The flight board of a small quadcopter carries a motion sensor, and the motors shake the deck at about 370 Hz in hover. One part joins board and deck. Datum: the deck's top face, under the middle of the board.

- The board is 33.6 x 26 mm. With the receiver on top it weighs about 6 g.
- The deck has four slots, 6 x 4.8 mm, long side along x, centred at (-10, ±8.6) and (10.2, ±8.6).
- A motor plug 3 mm high comes up through each slot and leaves sideways under the board, which stays in place.
- No screws or screw holes in the board.
- 20,000 a year.

Foam tape with adhesive on both faces damps the board and fixes it in one piece, without screws. It is die-cut.

The plugs set its height and width. At 4 mm thick it leaves 1 mm over a 3 mm plug. At 10 mm wide its edges are at y = ±5, and the slots begin at 6.2, so a plug comes up beside it without rubbing. Lengthwise nothing is in the way along the middle, and 20 mm gives about 200 mm² of adhesive for 6 g and steadies the board against pitching. The corners have a 1 mm radius. How much vibration the foam takes out has to be measured on the aircraft.

The model, in OpenSCAD:

```openscad
// Board pad.

$fn = 96;

BOARD_PAD = [20, 10, 4];
PAD_R = 1;

module slab(length, width, height, radius) {
    linear_extrude(height)
        offset(r = radius)
            square([length - 2 * radius, width - 2 * radius], center = true);
}

slab(BOARD_PAD[0], BOARD_PAD[1], BOARD_PAD[2], PAD_R);
```
